A hydraulic cylinder swings a vehicle's leg by pulling on a pair of identical arms welded to the leg's hub. Design that arm.

- Hub: 80 mm outside diameter, centre as datum.
- Cylinder pin: 30 mm, 150 mm from the hub's centre. The cylinder's eye is 41 mm wide and sits between the two arms.
- Pull: 72 kN at relief pressure, shared by the pair, at worst square to the arm. It comes and goes with every bump.
- The pin is held still in the arms; all turning happens in the cylinder's eye.

The machine works outdoors in mud. It has four legs, so 480 arms a year.

Each arm takes 36 kN at 150 mm. A flat plate standing on edge is the plainest answer: 12 mm S355, laser-cut, with one round end on the hub and one on the pin, joined by straight tangents.

The bending is greatest where the plate leaves the hub. For yield alone, a big end of 53 mm radius would do: the plate would be about 96 mm wide there, and 36 kN × 110 mm on 18,400 mm³ gives 215 MPa at relief pressure, against a yield of 355. The small end has a 34 mm radius round a 30 mm hole, so 19 mm of metal stays all round, and the pin presses on it with 36,000 / (30 × 12) = 100 MPa.

Yield covers a single pull, but this one comes and goes with every bump. A clean laser-cut edge bears a swing of about 125 MPa two million times, but 215 MPa only 2,000,000 × (125 / 215)³ = 390,000 times. That is too few for years of full pulls, so the big end has a radius of 72 mm: the plate is 128 mm wide where it leaves the hub, and 36 kN × 110 mm on 32,800 mm³ gives 121 MPa, which the edge bears over two million times. The weld lies nearer the middle of the plate, where the stress is about half.

The hub's hole is 80.4 mm, so the arm slides on and is welded round both faces. Heat moves the pin holes, so the pair is reamed in line afterwards. A hole cut at its finished 30 mm would leave the reamer nothing to cut, so the laser cuts it at 28 mm, and it is bored and reamed to 30 once the arms are welded. The outline is symmetrical, and one piece serves both sides of every leg.

CAD program (CadQuery, mm):

```python
"""Leg lever."""

import math
import cadquery as cq

PLATE = 12
MID_PIN = 30
BOSS_D = 60
WELD_FIT = 0.4  # a cut hole round a boss that is welded in
REAMING = 2  # the pin's hole is cut so much under size, then bored and reamed in line after welding
LEVER, LEVER_ANGLE = 150, 100
LEG_BOSS_D = BOSS_D + 20
LEG_EYE_R, PIN_EYE_R = 72, 34


def polar(radius, degrees, centre=(0, 0)):
    return (
        centre[0] + radius * math.cos(math.radians(degrees)),
        centre[1] + radius * math.sin(math.radians(degrees)),
    )


LEVER_AT = polar(LEVER, LEVER_ANGLE)

# The straight sides touch both eyes at this angle either side of the lever's line
TOUCH = math.degrees(math.acos((LEG_EYE_R - PIN_EYE_R) / LEVER))

result = (
    cq.Workplane("YZ")
    .moveTo(*polar(LEG_EYE_R, LEVER_ANGLE - TOUCH))
    .lineTo(*polar(PIN_EYE_R, LEVER_ANGLE - TOUCH, LEVER_AT))
    .threePointArc(
        polar(PIN_EYE_R, LEVER_ANGLE, LEVER_AT),
        polar(PIN_EYE_R, LEVER_ANGLE + TOUCH, LEVER_AT),
    )
    .lineTo(*polar(LEG_EYE_R, LEVER_ANGLE + TOUCH))
    .threePointArc(
        polar(LEG_EYE_R, LEVER_ANGLE + 180),
        polar(LEG_EYE_R, LEVER_ANGLE - TOUCH),
    )
    .close()
    .moveTo(0, 0)
    .circle((LEG_BOSS_D + WELD_FIT) / 2)
    .moveTo(*LEVER_AT)
    .circle((MID_PIN - REAMING) / 2)
    .extrude(PLATE / 2, both=True)
)
```
